- Left wall of a rack for 13 flat film frames, 1.2 mm thick, 210 g each. They slide in from the far end, up to 1.5 mm high or low.
- Datum: y from the closed end, z from the base, x outward from the inner face. Stage guides allow x 12.5.
- Frame undersides: z 13, then every 12.7. Edges reach x 6, plus 0.8 play.
- Bridge: y 141, z 199.5; M4 at ±28, 3 mm dowels at ±36.
- Bars: y 13 and 154, z 7.5; M3 at ±6, dowel central.
- Frame stop: M3 at y 59, z 34.05 and 161.05.
- Cover: 2 mm sheet on z 182, reaching x 6.4, clamped.
- Stacking at y 141, x 6: a 5 mm pin stands 7 proud; another enters from below.
- Wire gate: axis y 264, x 9.4; arms at z 6.5 and 190.25. Lower cup 3.7 × 7, top at z 18.5. Upper block on z 182; M3 at x 4.4, y 252.5 and 244.
- Loads: 50 N down, 105 N lift. Washed in water.
- 1,000 a year.

Frame height depends on groove floors measured from the base, so I mill both in one set-up, from 6063-T6 plate, then anodise.

The wall is 12 mm thick. Grooves 6.8 mm deep give the 0.8 mm side play and leave 5.2 mm behind. They are 4 mm high, and their mouths flare 2 mm each way over the last 10 mm, enough for a frame 1.5 mm low. The roots fall away 0.4 mm there, so a frame's corner can't catch.

Beyond y 234 the plate steps to between z 10 and z 182. That makes room for the gate's arms and a ledge for its block. The cup's 3.6 mm hole sits midway between groove root and outer face, with 0.8 mm of metal each side: thin, but the cup is soft.

The cover groove is 10 mm high, with two tapped holes from above for set screws. Counterbores sink the screw heads in the outer face. A stacking socket with a 9 mm mouth opens in the base.

The part in build123d (millimetres):

```python
"""Left plate."""

from math import cos, radians, sin, sqrt
from build123d import *

FRAME_D = 296
WIDTH, DEPTH, HEIGHT, WALL = 288, 282, 205, 12
INSIDE, MIDDLE = WIDTH / 2 - WALL, DEPTH / 2
LEFT, RIGHT = -1, 1
SEAM = 234  # where the right plate ends and the left one steps down
INSIDE_R, OUTSIDE_R, EDGE = 4.5, 1, 0.5
SLOTS, PITCH, FIRST_FLOOR = 13, 12.7, 13
GROOVE_H, GROOVE_DEPTH = 4, 6.8  # frame slots 200: roots 277.6 apart, 1.6 over the flats
MOUTH, SEAM_MOUTH = (10, 2), (5, 0.8)  # length and rise of a groove's flare
ROOT_LEAD = 0.4  # the root falls away along each flare, so that a frame's corner can't catch
GROOVE_Z = [FIRST_FLOOR + GROOVE_H / 2 + i * PITCH for i in range(SLOTS)]
RIB_Z = [z + PITCH / 2 for z in GROOVE_Z]
CLEARANCE, COUNTERBORE, TAP_DRILL = {3: 3.4, 4: 4.5}, {3: 6.5, 4: 8}, {3: 2.5, 4: 3.3}
END_THREAD, END_DRILLED = {3: 7, 4: 10}, {3: 9, 4: 12.5}  # depths of thread and drill; here for the gate block's M3 screws, in the ledge
CAP_HEAD = 5.5
DOWEL_TIGHT = 2.98
PIN_D = 5
PIN_SEAT = 9
PIN_HOLE_DEPTH = PIN_SEAT + 1
SOCKET_D, SOCKET_DEPTH, SOCKET_MOUTH = {LEFT: 5.2, RIGHT: 6}, 8, 9
COVER_Z = 182
COVER_GROOVE_H = 10
TOP_RAIL = HEIGHT - COVER_Z - COVER_GROOVE_H
SET_SCREW_Y = {LEFT: (21, 227), RIGHT: (21,)}
SET_SCREW_INSET = 4.5
BAR_Y = (13, 154)
BAR_Z = 7.5
BAR_SCREWS = (-6, 6)  # either side of its dowel
STOP_W = 15
STOP_T = 5
STOP_R = 2
STOP_Y = MIDDLE - sqrt((FRAME_D / 2 + STOP_R) ** 2 - (INSIDE - STOP_T + STOP_R) ** 2) + STOP_R - STOP_W / 2
STOP_SCREW_Z = (RIB_Z[1], RIB_Z[11])
BRIDGE_T = 10
BRIDGE_Z = HEIGHT - BRIDGE_T
BRIDGE_SCREWS, BRIDGE_DOWELS, BRIDGE_SCREW_Z = (-28, 28), (-36, 36), 4.5
WIRE_D = 2.5
GATE_Y, GATE_INSET, GATE_RECESS = 264, (GROOVE_DEPTH + WALL) / 2, 10
GATE_END = 10
GATE_STANDOFF = 3.5
GATE_SHUT = -48
CUP_D = 3.6
CUP_FLOOR = 2
CUP_SEAT = GATE_END - GATE_STANDOFF + CUP_FLOOR
BLOCK_Y = (-25, 7)
BLOCK_SCREW_X = 5
SHUT_SCREW_Y = (BLOCK_SCREW_X * sin(radians(GATE_SHUT)) - (CAP_HEAD + WIRE_D) / 2) / cos(radians(GATE_SHUT))
BLOCK_SCREWS = [(BLOCK_SCREW_X, y) for y in (SHUT_SCREW_Y, BLOCK_Y[0] + 5)]  # the first one's head stops the shut gate
WALL_SCREWS = {
    "bar": (3, 6, [(y + dy, BAR_Z) for y in BAR_Y for dy in BAR_SCREWS]),
    "stop": (3, 4.5, [(STOP_Y, z) for z in STOP_SCREW_Z]),
    "bridge": (4, 4.5, [(MIDDLE + dy, BRIDGE_Z + BRIDGE_SCREW_Z) for dy in BRIDGE_SCREWS]),
}
DOWELS = [*[(y, BAR_Z) for y in BAR_Y], *[(MIDDLE + dy, BRIDGE_Z + BRIDGE_SCREW_Z) for dy in BRIDGE_DOWELS]]


def bore(at, along, d, depth):
    """Cuts a hole in the part that is being built."""
    add(Solid.make_cylinder(d / 2, depth, Plane(at, z_dir=along)), mode=Mode.SUBTRACT)


def countersink(at, along, d):
    add(Solid.make_cone(d / 2, 0, d / 2, Plane(at, z_dir=along)), mode=Mode.SUBTRACT)


def blind_thread(at, along, size):
    bore(at, along, size, END_THREAD[size])
    bore(at, along, TAP_DRILL[size], END_DRILLED[size])


def rounded(corners, inside=()):
    """A polygon with round corners; those whose numbers are in `inside` take the cutter's radius."""
    with BuildSketch() as shape:
        Polygon(*corners, align=None)
        for i, corner in enumerate(corners):
            fillet(shape.vertices().sort_by_distance((*corner, 0))[0], INSIDE_R if i in inside else OUTSIDE_R)
    return shape.face()


def left_outline():
    return rounded([(0, 0), (SEAM, 0), (SEAM, GATE_RECESS), (DEPTH, GATE_RECESS), (DEPTH, COVER_Z),
                    (SEAM, COVER_Z), (SEAM, HEIGHT), (0, HEIGHT)], inside=(2, 5))


def groove_flank(start, end, height, mouth):
    """Places along a frame groove, and half its height at each."""
    return [(start, height / 2), (end - mouth[0], height / 2), (end, height / 2 + mouth[1])]


def plate_flank(side):
    return groove_flank(0, DEPTH, GROOVE_H, MOUTH) if side == LEFT else groove_flank(0, SEAM, GROOVE_H, SEAM_MOUTH)


def grooved_wall(outline, side, flank, cover_z):
    """A wall lying flat: x along the grooves, y up the cassette, the inner face on z = 0."""
    start, flare, end, root = flank[0][0], flank[-2][0], flank[-1][0], side * GROOVE_DEPTH
    with BuildPart() as grooves:
        with BuildSketch():
            with Locations([(0, z) for z in GROOVE_Z]):
                Polygon(*[(x, -y) for x, y in flank], *flank[::-1], align=None)
        extrude(amount=side * WALL)
        with BuildSketch(Plane.XZ):
            Polygon((start, -root), (end, -root), (end, root + side * ROOT_LEAD), (flare, root), (start, root), align=None)
        extrude(amount=HEIGHT, both=True, mode=Mode.INTERSECT)
    with BuildPart() as wall:
        extrude(outline, WALL, dir=(0, 0, side))
        chamfer(wall.faces().filter_by(Axis.Z).edges(), EDGE)
        add(grooves.part, mode=Mode.SUBTRACT)
        with BuildSketch():
            with Locations((0, cover_z)):
                Rectangle(end, COVER_GROOVE_H, align=Align.MIN)
        extrude(amount=root, mode=Mode.SUBTRACT)
    return wall.part


def side_plate(outline, side):
    with BuildPart() as plate:
        add(grooved_wall(outline, side, plate_flank(side), COVER_Z))
        for size, sunk, places in WALL_SCREWS.values():
            for place in places:
                bore((*place, side * WALL), (0, 0, -side), CLEARANCE[size], WALL)
                bore((*place, side * WALL), (0, 0, -side), COUNTERBORE[size], sunk)
        with Locations(DOWELS):
            Hole(DOWEL_TIGHT / 2)
        for y in SET_SCREW_Y[side]:
            bore((y, HEIGHT, side * SET_SCREW_INSET), (0, -1, 0), 4, TOP_RAIL)
        bore((MIDDLE, HEIGHT, side * WALL / 2), (0, -1, 0), PIN_D, PIN_HOLE_DEPTH)
        bore((MIDDLE, 0, side * WALL / 2), (0, 1, 0), SOCKET_D[side], SOCKET_DEPTH)
        countersink((MIDDLE, 0, side * WALL / 2), (0, 1, 0), SOCKET_MOUTH)
    return plate.part


with BuildPart() as plate:
    add(side_plate(left_outline(), LEFT))
    for z, way in ((GATE_RECESS, 1), (COVER_Z, -1)):  # the cup's seat, and room for the gate's upper tip
        bore((GATE_Y, z, -GATE_INSET), (0, way, 0), CUP_D, CUP_SEAT)
    for x, y in BLOCK_SCREWS:
        blind_thread((GATE_Y + y, COVER_Z, x - GATE_INSET), (0, -1, 0), 3)

result = plate.part
```
